This is the front of a drive-bay filler: the hand grips it, and it locks the filler in. Datum, seen from behind: rear face, centreline, mid-height.

- Behind: a 0.2 mm screen and the body. Two 2.9 mm screws at ±18.75 mm reach 10.7 mm in; 4.7 mm spigots round them enter 1.1 mm.
- Screen springs: the top row, 70.8 mm wide, needs 0.5 mm depth, and 2.3 mm from 12 to 15 mm forward. Side springs, 11.2 mm high, need 2.3 mm over 15 mm. A bottom flange, 70.8 mm wide, lies flush over 14.4 mm.
- Cage: walls at ±38.2 mm. The right one has a window 6 mm high, centred 1.25 mm below mid-height, front edge at 26.5 mm.
- Neighbours: at ±8.5 mm. The lower one's contacts slide along our underside.
- Front limit: 36.3 mm.

It holds a 30 N pull until released by hand and takes a 100 N push. Leave 90 mm² for air. V-0, 40 °C, 200,000 a year.

Holding 30 N yet releasing by hand needs a latch, and moulding it in saves a lever, pin and spring. I use PC-ABS V0, injection moulded with the core drawn rearward and four slides.

Two slits free the right end wall as a strip 7.5 mm high and about 1.6 mm thick. Its hook stands 1.2 mm proud and 1 mm behind the window's edge. A 30 N pull gives about 41 MPa against a yield of 55; the corners need a test.

A handle has no room ahead, so finger and thumb enter two pockets 12 mm deep. Pinching moves a tab that frees the hook, then stops against the block between the pockets.

That block is hollowed from below, and the opening's front edge is bevelled so the neighbour's contacts ride over it. Four slots of 3.5 x 7.5 mm give 104 mm² for air. The screws enter blind 2.45 mm pilots with 6.2 mm of full thread. Seats, a slot and side channels take the screen's springs.

The model, in CadQuery:

```python
"""Bezel."""

from math import radians, tan
import cadquery as cq

WIDTH, HEIGHT = 76, 15  # as the body behind
HALF, MID = WIDTH / 2, HEIGHT / 2
DRAFT, SHUT_OFF = 0.5, 3  # the larger where steel shuts on steel, at the rear wall of the opening in the underside
SLOPE = tan(radians(DRAFT))
EDGE_R, CORNER_R = 0.8, 0.5
PAST = 0.5  # how far a feature reaches past a drafted face
NOSE_UP = 0.7  # height of the bevel on that opening's front edge, where the neighbour's fingers ride over it
SCREW_X, CLEAR_D = 18.75, 3.1
SCREW_PLACES = [(-SCREW_X, 0), (SCREW_X, 0)]
SPIGOT_L = 1.3
SOCKET_D = 4.8
BEZEL_L, LIP_T, LIP_H = 33, 2.5, 0.6
BODY_L = BEZEL_L - LIP_T
CORNER_IN, CORNER_L = 0.8, 4  # lead-in at the rear corners
STUB_L, STUB_W, STUB_H = 0.65, 1.6, 1.3  # the gate's stub stays within the lower left lead-in
SCOOP_W, SCOOP_L, SCOOP_DEPTH = 40, 15, 1.8
SEAT_L, SEAT_DEPTH, SEAT_PLAY = 15, 0.5, 0.6
TIP_SLOT_W, TIP_ROOM = 3, 2.3  # the tips have room until the fingers lie flush
FLUTES, FLUTE_W, FLUTE_PITCH, FLUTE_DEPTH = 4, 4.3, 8.5, 1
BEZEL_WALL, THIN_WALL, RIB_T = 2, 1.5, 1
VENT_W, VENT_H = 3.5, 7.5
BOSS_D, PILOT_D, PILOT_L, LEAD_IN = 6.4, 2.45, 15, 0.9
CHAMBER_Y, BEVEL_L = 16, 1  # the opening in the underside: its rear edge, and the bevel on its front edge
CHAMBER_R, NOTCH_L = 5, 6  # its corner, where the face's lower bar runs into the bottom wall, and the tab's notch through it
GRIP_W, GRIP_H, GRIP_DEPTH, GRIP_R = 14.7, 12, 12, 1.5  # two pockets in the face, for finger and thumb
GRIP_X, GRIP_Y = SCOOP_W / 2 + THIN_WALL, BEZEL_L - GRIP_DEPTH
CORE_L = GRIP_Y - BEZEL_WALL
LATCH_H, LATCH_ROOT, LATCH_GAP = 7.5, 8, 1.5  # it lets go at about 2.3 N on the tab
HOOK_Y, HOOK_H, HOOK_PROUD, HOOK_LAND, HOOK_ANGLE = 25.5, 5, 1.2, 0.6, 25  # the window leaves 1 of play in front of the hook
TAB_X, TAB_T, TAB_PROUD, TAB_TRAVEL = 22.4, 1.8, 1.5, 3  # the tab stays in until the hook has found its window
STRIP_T = 0.2
BEND_R = 0.9
PLATE_INSET = BEND_R + STRIP_T
PLATE_H = HEIGHT - 2 * PLATE_INSET
FINGERS = 16
FINGER_W = 3.3
FINGER_PITCH = 4.5
ROW_W = (FINGERS - 1) * FINGER_PITCH + FINGER_W


def across(y):
    """An upright workplane at y that faces the rear."""
    return cq.Workplane("XZ", origin=(0, y, 0))


def left(points):
    """The right side's points, mirrored and in reverse order."""
    return [(-x, y) for x, y in reversed(points)]


def rounded(width, height, radius):
    """A rectangle with rounded corners."""
    return cq.Sketch().rect(width, height).vertices().fillet(radius)


def bezel_outside():
    """The bezel before it is hollowed. Its lip covers most of the gap that the fingers leave to the neighbour."""
    side = [(HALF - CORNER_IN, 0), (HALF - CORNER_L * SLOPE, CORNER_L), (HALF - BEZEL_L * SLOPE, BEZEL_L)]
    above = cq.Workplane(origin=(0, 0, MID)).box(WIDTH, BODY_L, LIP_H, centered=(True, False, False))
    return (
        cq.Workplane(origin=(0, 0, -MID))
        .polyline(side + left(side)).close()
        .extrude(HEIGHT + LIP_H)
        .cut(above)
        .faces(">Y").edges().fillet(EDGE_R)
    )


def bezel_chamber():
    """The room under the scoop, open underneath. It ends bosses and ribs; its front edge is bevelled for the neighbour's fingers."""
    rear, roof = CHAMBER_Y + HEIGHT * tan(radians(SHUT_OFF)), MID - THIN_WALL - SCOOP_DEPTH
    inset = HEIGHT * SLOPE
    sides = (
        cq.Workplane("XZ")
        .polyline([(-SCOOP_W / 2, -MID), (TAB_X, -MID), (TAB_X - inset, MID), (inset - SCOOP_W / 2, MID)]).close()
        .extrude(-BEZEL_L)
    )
    chamber = (
        cq.Workplane("YZ")
        .polyline([(CHAMBER_Y, NOSE_UP - MID), (BODY_L, NOSE_UP - MID), (BODY_L - HEIGHT * SLOPE, roof),
                   (rear, roof + SCOOP_DEPTH * (BODY_L - rear) / SCOOP_L)]).close()
        .extrude(HALF, both=True)
        .intersect(sides)
        .edges(cq.selectors.NearestToPointSelector((TAB_X, BODY_L, 0))).fillet(CHAMBER_R)
    )
    mouth = chamber.faces("<Z").val()
    for way in (cq.Vector(0, 0, -NOSE_UP), cq.Vector(0, BEVEL_L, -NOSE_UP)):
        chamber = chamber.union(cq.Workplane(obj=cq.Solid.extrudeLinear(mouth, way)))
    return chamber


def core_section(x, screw_x, inset):
    """The room from x to the rib of the boss at screw_x, with its walls moved in by inset."""
    width = screw_x - RIB_T / 2 - x
    return (
        cq.Sketch()
        .push([(x + width / 2, 0)])
        .rect(width - 2 * inset, HEIGHT - 2 * BEZEL_WALL - 2 * inset)
        .reset()
        .push([(screw_x, 0)])
        .circle(BOSS_D / 2 + inset, mode="s")
        .reset()
        .vertices().fillet(CORNER_R - inset)
    )


def bezel_core():
    """The room behind the pockets, round two bosses on ribs and a middle rib that props the wall behind the slot."""
    core = cq.Workplane()
    for x, screw_x in ((TIP_ROOM + THIN_WALL - HALF, -SCREW_X), (RIB_T / 2, SCREW_X)):
        end = core_section(x, screw_x, CORE_L * SLOPE).moved(cq.Location((0, 0, -CORE_L)))
        core = core.union(across(0).placeSketch(core_section(x, screw_x, 0), end).loft(ruled=True))
    return core.mirror("YZ", union=True)


bezel = bezel_outside().cut(bezel_core())

# Scoop
bezel = bezel.cut(
    cq.Workplane("YZ")
    .polyline([(BODY_L - SCOOP_L, MID), (BODY_L, MID - SCOOP_DEPTH), (BODY_L, MID)]).close()
    .extrude(SCOOP_W / 2, both=True)
)

# Seat under the top fingers and bed for the land, each with a lead-in
for s, depth in ((1, SEAT_DEPTH), (-1, STRIP_T)):
    section = [(0, MID), (SEAT_L, MID), (SEAT_L, MID - depth), (2 * BEND_R, MID - depth), (0, PLATE_H / 2)]
    bezel = bezel.cut(
        cq.Workplane("YZ")
        .polyline([(y, s * z) for y, z in section]).close()
        .extrude(ROW_W / 2 + SEAT_PLAY, both=True)
    )

# Slot through the wall, into which the top fingers' tips dip
bezel = bezel.cut(
    cq.Workplane(origin=(0, SEAT_L - TIP_SLOT_W / 2, MID))
    .rect(ROW_W + 2 * SEAT_PLAY, TIP_SLOT_W)
    .extrude(-TIP_ROOM, taper=DRAFT)
)

# Channels for the end fingers
for s in (-1, 1):
    bezel = bezel.cut(
        cq.Workplane("YZ", origin=(s * HALF, 0, 0))
        .placeSketch(rounded(2 * CORE_L, GRIP_H, CORNER_R))
        .extrude(-s * TIP_ROOM, taper=DRAFT)
    )

# Gate stub
bezel = bezel.union(
    cq.Workplane(origin=(CORNER_IN - HALF - STUB_L, 0, -GRIP_H / 2 - STUB_H))
    .box(STUB_L, STUB_W, STUB_H, centered=False)
)

# Finger pockets
bezel = bezel.cut(
    across(BEZEL_L)
    .rarray(2 * GRIP_X + GRIP_W, 1, 2, 1)
    .placeSketch(rounded(GRIP_W, GRIP_H, GRIP_R))
    .extrude(GRIP_DEPTH, taper=DRAFT)
)

# Two slits free the right end wall and the pocket's floor as the latch
bezel = bezel.cut(
    cq.Workplane("YZ", origin=(HALF, 0, 0))
    .pushPoints([(LATCH_ROOT + BEZEL_L / 2, s * (LATCH_H + LATCH_GAP) / 2) for s in (-1, 1)])
    .placeSketch(rounded(BEZEL_L, LATCH_GAP, CORNER_R))
    .extrude(TAB_X - PAST - HALF)
)

# Its hook, square in front and ramped behind; under a pull the wall round it bears on the cage
x, rise = HALF + HOOK_PROUD, HOOK_PROUD + PAST
bezel = bezel.union(
    cq.Workplane(origin=(0, 0, -LATCH_H / 2))
    .polyline([(x, HOOK_Y - HOOK_LAND), (x, HOOK_Y), (x - rise, HOOK_Y),
               (x - rise, HOOK_Y - HOOK_LAND - rise / tan(radians(HOOK_ANGLE)))]).close()
    .extrude(HOOK_H)
)

# Its tab, and the notch whose end stops the tab
bezel = bezel.union(
    across(GRIP_Y)
    .center(TAB_X + (TAB_T - PAST) / 2, 0)
    .rect(TAB_T + PAST, LATCH_H)
    .extrude(-GRIP_DEPTH - TAB_PROUD, taper=DRAFT)
)
bezel = bezel.cut(
    across(BEZEL_L + TAB_PROUD)
    .center(TAB_X + 0.1 - TAB_TRAVEL / 2, 0)
    .rect(TAB_TRAVEL, HEIGHT - 2 * (SCOOP_DEPTH + THIN_WALL))
    .extrude(TAB_PROUD + NOTCH_L, taper=DRAFT)
)
bezel = bezel.cut(bezel_chamber())

# Inside corners of the latch
corners = [(HALF - TIP_ROOM, CORE_L), (HALF - TIP_ROOM - THIN_WALL, CORE_L), (GRIP_X + GRIP_W, GRIP_Y), (TAB_X + TAB_T, GRIP_Y)]
edges = [bezel.edges(cq.selectors.NearestToPointSelector((x, y, 0))).val() for x, y in corners]
bezel = bezel.newObject(edges).fillet(CORNER_R)

# Flutes, which notch the lip
bezel = bezel.cut(
    across(BEZEL_L)
    .rarray(FLUTE_PITCH, 1, FLUTES, 1)
    .rect(FLUTE_W, 2 * HEIGHT)
    .extrude(FLUTE_DEPTH, taper=DRAFT)
)

# Vents in the flutes
bezel = bezel.cut(
    across(BEZEL_L)
    .rarray(FLUTE_PITCH, 1, FLUTES, 1)
    .placeSketch(rounded(VENT_W, VENT_H, CORNER_R))
    .extrude(LIP_T + PAST, taper=DRAFT)
)

# Blind pilot holes, each behind a socket and a lead-in
start = SPIGOT_L + LEAD_IN
bore = (
    cq.Workplane()
    .polyline([(0, 0), (SOCKET_D / 2, 0), (SOCKET_D / 2, SPIGOT_L), (CLEAR_D / 2, SPIGOT_L), (PILOT_D / 2, start),
               (PILOT_D / 2 - (PILOT_L - start) * SLOPE, PILOT_L), (0, PILOT_L)]).close()
    .revolve(360, (0, 0, 0), (0, 1, 0))
)
for x, y in SCREW_PLACES:
    bezel = bezel.cut(bore.translate((x, y, 0)))

result = bezel
```
